Each of a tracked carrier's two travel motors needs a cover against stones and mud over its upper half and another under its lower half, 400 a year in all. Measured from the motor's axis, the mounting ears reach a radius of 127 mm, and a terminal box reaches 140 mm forward and 28 mm up and down. Along the axis the cover fills the 185 mm between a drive plate and a flat removable lid; lengthwise it starts at an upright tail plate 209 mm ahead of the axis, which reaches at least 105 mm above and below it, and ends behind the motor at axis height, where the upper and lower covers meet. Over the 70 mm next to the drive plate, the rubber track runs round the covers, its inside 166 mm from the axis.

The cover takes knocks but carries no working load, so 3 mm mild steel sheet is enough, laser-cut and bent on the brake.

A rolled shell would need another machine. Four bends, one of 13 degrees and three of 30, follow the round motor closely. The flats round the back stand 138 mm from the axis outside and 135 inside, which leaves 8 mm to the mounting ears. The bends between them reach 143 mm, which leaves 23 mm to the track. The first flat slopes down to 98 mm at the tail plate and passes well over the terminal box.

The section is constant over the full 185 mm, with square ends that butt on the drive plate and meet the lid. It stops exactly at axis height. The same piece turned over therefore makes the lower cover, and one cutting file and one bending program serve all four. The inner bend radius equals the sheet's thickness.

The model, in build123d:

```python
"""Guard half, lying as the upper cover: z runs along the motor's axis, which is also the sprocket's, x points forward and y up; z = 0 is the middle of the 185 mm."""

import math
from functools import cache
from build123d import *

SPROCKET = (-908, 215)
BEAM_X0 = -684
TAIL_T = 15
DRIVE_PLATE_Y, DRIVE_PLATE_T = -40, 15
GUARD_Y0, GUARD_Y1, GUARD_T = DRIVE_PLATE_Y - DRIVE_PLATE_T, -240, 3  # places along the motor's axis, from the drive plate to the lid; the carrier's tilting deck passes the lid by 6 at the closest
GUARD_END = BEAM_X0 - TAIL_T - SPROCKET[0]
GUARD = [(GUARD_END, 98), (40, 138), (-37, 138), (-101, 101), (-138, 37), (-138, 0)]  # upper half, about the sprocket


def folded(points, t, r):
    """The section of a bent sheet: one face runs through the points, the metal lies to its left, r is the inner radius."""
    points = [Vector(p) for p in points]
    ways = [(b - a).normalized() for a, b in zip(points, points[1:])]
    left = [Vector(-w.Y, w.X) for w in ways]
    edges = [Edge.make_line(p, p + n * t) for p, n in ((points[0], left[0]), (points[-1], left[-1]))]
    for depth in (0, t):
        at = points[0] + left[0] * depth
        for k, corner in enumerate(points[1:-1]):
            turn = math.atan2(ways[k].cross(ways[k + 1]).Z, ways[k].dot(ways[k + 1]))
            radius = r + t if turn > 0 else -r
            centre = corner - ways[k] * radius * math.tan(turn / 2) + left[k] * radius
            a, m, b = (centre - n * (radius - depth) for n in (left[k], (left[k] + left[k + 1]).normalized(), left[k + 1]))
            edges += [Edge.make_line(at, a), Edge.make_three_point_arc(a, m, b)]
            at = b
        edges.append(Edge.make_line(at, points[-1] + left[-1] * depth))
    face = Face(Wire(edges))
    return face if face.normal_at().Z > 0 else -face


def plate(t):
    """Gives the sketch its thickness, half to each side."""
    extrude(amount=t / 2, both=True)


@cache
def make_guard_half():
    with BuildPart() as half:
        with BuildSketch():
            add(folded(GUARD, GUARD_T, GUARD_T))
        plate(GUARD_Y0 - GUARD_Y1)
    return half.part


result = make_guard_half()
```
